Three feeder cables at 120 V to neutral cross in front of a bare copper neutral strap in a panelboard. This part keeps them off the copper. Positions in mm: X from the panel's centreline, Y up from the phase lugs' studs.

- The cables run vertically at X -52.4, 0 and 52.4, in lugs 25.4 wide.
- Beneath them the strap's flat face spans Y -94 to -66.
- Two 4.8 mm screws at (±26.2, -77) hold the strap to its moulded base from the front.
- Room: insulating fins between the lugs end at Y -63, and side supports begin at X ±68.5.
- The material must not feed a fire started by an arc.
- We need 12,000 a year.

The job is to put a continuous insulating layer between cable and copper, and a flat sheet does it. I use 1 mm flame-retardant polycarbonate, cut on a steel-rule die. With no bends or ribs, it needs no mould.

The sheet is 132 × 33 mm. Its length reaches X ±66, just past the outer lugs' edges at 65.1, so all three cables cross plastic. Its width laps the strap by 2.5 mm above and below, which keeps a sagging cable off the copper's edges. The upper edge stops 0.5 mm short of the fins.

Two 5.2 mm holes take the strap's own screws, so the cover adds no fasteners. The screw heads remain bare, but they stand midway between cables. The holes lie 3 mm above the sheet's middle, because the strap is wider below its screws than above.

CAD program (build123d, mm):

```python
"""Neutral cover."""

from build123d import *

SIDES = (-1, 1)
TAPPING_CLEAR = 5.2
BUS_PITCH = 52.4
STRAP_Y = -77
COVER_HALF, COVER_YS, COVER_THICK = 66, (-96.5, -63.5), 1


def patch(x0, x1, y0, y1, z=0):
    with BuildSketch(Plane.XY.offset(z)) as sketch:
        with Locations(((x0 + x1) / 2, (y0 + y1) / 2)):
            Rectangle(abs(x1 - x0), abs(y1 - y0))
    return sketch.sketch


def discs(points, d, plane=Plane.XY):
    with BuildSketch(plane) as sketch:
        with Locations(*points):
            Circle(d / 2)
    return sketch.sketch


def pierce(sketch, reach=200):
    extrude(sketch, reach, both=True, mode=Mode.SUBTRACT)


with BuildPart() as part:
    extrude(patch(-COVER_HALF, COVER_HALF, *COVER_YS), COVER_THICK)
    pierce(discs([(side * BUS_PITCH / 2, STRAP_Y) for side in SIDES], TAPPING_CLEAR))

result = part.part
```
